Design the piece that joins a robot's upper arm to its elbow joint. The datum is the elbow's axis: x across, y along the axis, z outward along the arm, in mm.

- Upper arm: a tube of 78 mm outside and 71 inside, on x = −43, ending at z = −110. Four M3 screws pass its wall 5 mm from the end, at 45° to x and y.
- The forearm's barrel, 98 mm across, turns between y = −41 and 41.
- The drive's output ring faces y = −52: 64 mm across, eight M5 threads on 50 mm from 32.5°, two 5 mm pins at 100° and 190° (angles from z toward x). Its gear, 85 mm across, turns beside it.
- A separate cheek is screwed on at y = 41: M5 at x = −76 and −10, z = −73 and −85; 4 mm dowels at (−63, −79) and (−23, −79).
- A cover bears at y = −61 and takes three M3 at (17, 12), (−68, −43) and (−6, −48).
- Leads run from the tube to the axis.
- Loads: 200 N m about the axis, 90 N m twisting the tube.
- 100 a year.

The shape is a bent, hollow leg with one cheek. From solid it would start as a 6.7 kg block, so I investment cast it in A356, mill the seats and drill it in a jig.

A spigot 70.9 mm across and 40 long is bonded into the tube. A twist of 90 N m puts only 0.3 MPa on the bond. Its 58 mm bore brings the leads up and leaves 6.4 mm of wall; at 200 N m the spigot sees about 10 MPa.

Above it the leg widens to a block that fills the fork's 82 mm width and takes the separate cheek. The cast cheek leans across at 45° to reach the axis 43 mm away. Round the output it is a plate 10.5 mm thick. A 1.5 mm recess centres the ring and leaves 9 mm, with the screw heads sunk 5 mm into it from outside. An 88 mm clearance bore lets the gear turn.

The leg is pocketed from outside. The leads come out through a 16 mm hole, run up the outside of the cheek and enter the joint through a 26 mm eye.

The model, in CadQuery:

```python
"""Elbow yoke."""

import math
import cadquery as cq

UPPER_ARM, ELBOW_OFFSET = 582, 43
SLIP = 0.03
BOND = 0.1
PITCH = {3: 0.5, 5: 0.8}
CLEARANCE = {5: 5.5}
COUNTERBORE = {5: 9.5}
DOWEL_D, DOWEL_L = 4, 12

# the elbow's drive
GEAR_D = 85
RING_D = 64
OUT_PCD = 50
OUT_M = 5
OUT_GRIP = OUT_M - 1
CHEEK_T = OUT_GRIP + OUT_M
RING_SCREWS = 8
RING_PILOT = 1.5
PIN_ANGLES = (90, 180)  # two spring pins clock each output one way only, and carry its torque

# the elbow's fork
RADIUS = 49.5  # of the cheeks
GAP = 41  # half of the room between the cheeks
FACE = 52  # the output face from the middle
FOOT = -96  # lower edge of the cheeks
FLOOR = -66  # of the slot
WAY = (-43, -77, 16)  # x, z and size of the cable hole in the near cheek
EYE = 26  # cable hole on the axis
STEP = 9  # the near cheek's outer part stands back by this much under the crown
CHEEK_M = 5
CHEEK_SCREWS = [(-76, -73), (-10, -73), (-76, -85), (-10, -85)]  # x, z
DOWELS = [(-63, -79), (-23, -79)]
NEAR_SCREWS = [(17, 12), (-68, -43), (-6, -48)]  # x, z of the cover screws
INSET = 3.8  # the cheeks stand back from the covers' outside by this much
OUTER = FACE + CHEEK_T
SPIGOT_D, SPIGOT_L = 71, 40

FAR_CHEEK_T = 9
RIB = 4
COVER_BOSS = 10
CAST_R = 2.5
GEAR_ROOM = 3
LEG_HALF, KNEE_R, CROOK_R = 44.5, 75, 30  # the elbow's dog-leg
TUBE_END = 472
TUBE_SCREW_IN = 5
TUBE_D = 78
ELBOW_NECK_D, ELBOW_FLARE, ELBOW_BORE = 82, (-102, -91), 58


def polar(r, angle):
    return r * math.cos(math.radians(angle)), r * math.sin(math.radians(angle))


def turned(*corners):
    """Revolves corners of (diameter, z) about the upper arm's axis."""
    return (
        cq.Workplane("XZ", origin=(-ELBOW_OFFSET, 0, 0))
        .polyline([(d / 2, z) for d, z in corners])
        .close()
        .revolve(360, (0, 0, 0), (0, 1, 0))
    )


def drilled(part, spots, y, d, depth):
    """Cuts round holes from a face square to the fork's axis, towards the fork's middle."""
    return (
        part.copyWorkplane(cq.Workplane("XZ", origin=(0, y, 0)))
        .pushPoints(spots)
        .circle(d / 2)
        .cutBlind(math.copysign(depth, y))
    )


def tapped(part, spots, y, m, depth):
    """Blind threads, with the tap drill three pitches deeper."""
    part = drilled(part, spots, y, m, depth)
    return drilled(part, spots, y, m - PITCH[m], depth + 3 * PITCH[m])


def slab(sketch, y0, y1):
    return cq.Workplane("XZ", origin=(0, y1, 0)).placeSketch(sketch).extrude(y1 - y0)


def cheek_outline(inset):
    """A cheek seen along the axis: round at the joint, and bent by 45 degrees."""
    r, foot = RADIUS - inset, FOOT + inset
    left, right = -ELBOW_OFFSET - LEG_HALF + inset, -ELBOW_OFFSET + LEG_HALF - inset
    reach = r * math.sqrt(2)
    share = (LEG_HALF - inset) / LEG_HALF
    corners = [
        (left, left + reach, KNEE_R * share),
        (left, foot, 7 * share),
        (right, foot, 7 * share),
        (right, right - reach, CROOK_R * share),
    ]
    points = [polar(r, 135), *[c[:2] for c in corners], polar(r, -45)]
    s = cq.Sketch()
    for a, b in zip(points, points[1:]):
        s = s.segment(a, b)
    s = s.arc(points[-1], polar(r, 45), points[0]).assemble()
    for x, z, radius in corners:
        s = s.reset().vertices(cq.selectors.NearestToPointSelector((x, z, 0))).fillet(radius)
    return s.reset()


def behind_gear(inset):
    """The part of the near cheek that is left beside the gear: the gear fills the cheek's round end."""
    edge = 24
    return cheek_outline(inset).push([polar(edge + 100, -135)]).rect(300, 200, -45, mode="i").reset()


def cheek_pocket():
    face = (
        cheek_outline(STEP + RIB - 1)
        .circle(GEAR_D / 2 + 1.5 + RIB, mode="s")
        .push(NEAR_SCREWS)
        .circle(COVER_BOSS / 2 + 1, mode="s")
        .reset()
        .clean()
        .faces()
        .val()
    )
    outer = face.outerWire().offset2D(-CAST_R)[0].offset2D(CAST_R)[0]
    return cq.Sketch().face(outer).push(NEAR_SCREWS[1:2]).circle(COVER_BOSS / 2 + 1, mode="s").reset()


# stem
neck_z = TUBE_END - UPPER_ARM
tip = neck_z - SPIGOT_L
spigot_d, neck_d = SPIGOT_D - BOND, ELBOW_NECK_D - 2
stem = turned(
    (0, tip), (spigot_d - 2, tip), (spigot_d, tip + 1), (spigot_d, neck_z),
    (neck_d, neck_z), (neck_d, ELBOW_FLARE[0]), (0, ELBOW_FLARE[0]),
)
block = (
    cq.Workplane("XY", origin=(-ELBOW_OFFSET, 0, ELBOW_FLARE[0]))
    .box(2 * LEG_HALF - 2, 2 * GAP, FLOOR - ELBOW_FLARE[0], centered=(True, True, False))
    .edges("|Z")
    .fillet(3)
)
flare = turned(
    (neck_d, ELBOW_FLARE[0]), (ELBOW_NECK_D + 44, ELBOW_FLARE[1]),
    (200, ELBOW_FLARE[1]), (200, ELBOW_FLARE[0]),
)
bore = turned((0, tip), (ELBOW_BORE, tip), (ELBOW_BORE, FLOOR - 3), (0, FLOOR - 3))
p = stem.union(block).cut(flare).cut(bore)

# the cheek that the drive's output is screwed to: a plate over the gear's end, on a pocketed leg
land = FACE - RING_PILOT
axis = [(0, 0)]
p = p.union(slab(behind_gear(INSET), -GAP - FAR_CHEEK_T, -GAP))
p = p.union(slab(behind_gear(STEP), -land, -GAP))
p = drilled(p, axis, -land, GEAR_D + GEAR_ROOM, land - GAP + 1)
p = p.union(slab(cheek_outline(STEP), -OUTER, -land))
p = drilled(p, axis, -FACE, RING_D + SLIP, RING_PILOT)
p = drilled(p, axis, -OUTER, EYE, OUTER - land)
p = p.cut(slab(cheek_pocket(), -OUTER, -GAP - RIB))
p = drilled(p, [WAY[:2]], -OUTER, WAY[2], OUTER - 20)

# holes for the screws and pins of the drive's output ring
clock = 10  # turns the output ring so that its screws miss the cover's
p = (
    p.copyWorkplane(cq.Workplane("XZ", origin=(0, -OUTER, 0)))
    .polarArray(OUT_PCD / 2, 90 - clock - 22.5, 360, RING_SCREWS)
    .cboreHole(CLEARANCE[OUT_M], COUNTERBORE[OUT_M], OUT_M, OUT_M + OUT_GRIP + 1)
)
p = drilled(p, [polar(OUT_PCD / 2, 90 - clock - a) for a in PIN_ANGLES], -OUTER, OUT_M, CHEEK_T)

# cover screws, far cheek's screws and dowels
p = drilled(p, NEAR_SCREWS[:1], -OUTER, 3, CHEEK_T)
p = tapped(p, NEAR_SCREWS[1:], -OUTER, 3, 7)
p = tapped(p, CHEEK_SCREWS, GAP, CHEEK_M, 12)
p = drilled(p, DOWELS, GAP, DOWEL_D, DOWEL_L / 2)

# tube screws
for angle in (45, 135):
    across = cq.Plane(
        origin=(-ELBOW_OFFSET, 0, neck_z - TUBE_SCREW_IN),
        xDir=(0, 0, 1),
        normal=(*polar(1, angle), 0),
    )
    p = p.cut(cq.Workplane(across).circle(3 / 2).extrude((TUBE_D - 0.4) / 2, both=True))

result = p
```
